Height adjustment on our torch holder works by a slider on two parallel rods in an aluminium frame. Design the rod.

Zero is the upper face of the frame's lower bar. That bar is 8 mm thick and has a 6 mm reamed hole, open and countersunk below. The upper bar starts at 101 mm and has an 8 mm reamed hole, 12 mm deep and open at the top, through which the rod is put in. The slider has two PTFE-lined bushes of 8 mm bore on each rod, their middles 28 mm apart.

Slider, torch and a second torch weigh 51 N together and hang 53 mm in front of the two rods. The rods must not turn loose or creep upward. Sparks and fine dust are around all day. Quantity: 800 a year, two per holder.

Dust and PTFE bushes call for a hard, smooth surface, so I take hardened shaft steel, ground and then chromed to a finished 7.95 mm for running play in the 8 mm bushes, and turned at the foot last. Grinding chromed 8 mm stock down to size would take the chrome off.

The foot is a 5.97 mm spigot, 3 mm long. Its shoulder stands on the lower bar and sets the rod's height. An M4 thread, 10 mm deep, takes a countersunk screw from below that draws the shoulder down, so the rod cannot creep. Threadlocker on the screw keeps it and the rod from turning loose. The top runs 10 mm into the upper bar and is only guided there, so length errors do no harm. The body is 111 mm long.

The offset load makes a couple of 51 × 53 = 2.7 N m, or 1.35 N m on each rod. On an 8 mm section that is at most 27 MPa. The bushes, not strength, settle the diameter.

The model, in FreeCAD:

```python
"""Guide rod. The lower bar's upper face, the brief's zero, is at z = -39 here."""

import FreeCAD as App
import Part
from FreeCAD import Vector
from math import radians, tan

PITCH = {4: 0.7}
RUNNING = 0.05
DRILL_POINT = 140
WINDOW_Z = (-39, 62)
GUIDE_D = 8
GUIDE_TOP = 72
SPIGOT = (6, 3)
SPIGOT_PLAY = 0.03


def core(thread):
    return round((thread - PITCH[thread]) * 10) / 10


def tapped(d, depth, at):
    """The cutter for a blind tapped hole going up from at."""
    r = core(d) / 2
    drilled = depth + 3 * PITCH[d]
    thread = Part.makeCylinder(d / 2, depth, at)
    drill = Part.makeCylinder(r, drilled, at)
    tip = Part.makeCone(r, 0, r / tan(radians(DRILL_POINT / 2)), at + Vector(0, 0, drilled))
    return thread.multiFuse([drill, tip]).removeSplitter()


d = GUIDE_D - RUNNING
top = GUIDE_TOP
edge = 0.3

foot = WINDOW_Z[0] - SPIGOT[1]

spigot = Part.makeCylinder((SPIGOT[0] - SPIGOT_PLAY) / 2, SPIGOT[1], Vector(0, 0, foot))
spigot = spigot.makeChamfer(edge, [e for e in spigot.Edges if e.BoundBox.ZMax < foot + 0.1])

guide = Part.makeCylinder(d / 2, top - WINDOW_Z[0], Vector(0, 0, WINDOW_Z[0]))
guide = guide.makeChamfer(edge, [e for e in guide.Edges if isinstance(e.Curve, Part.Circle)])

part = guide.fuse(spigot).removeSplitter()
part = part.cut(tapped(4, 10, Vector(0, 0, foot)))

result = part.removeSplitter()
Part.show(result)
```
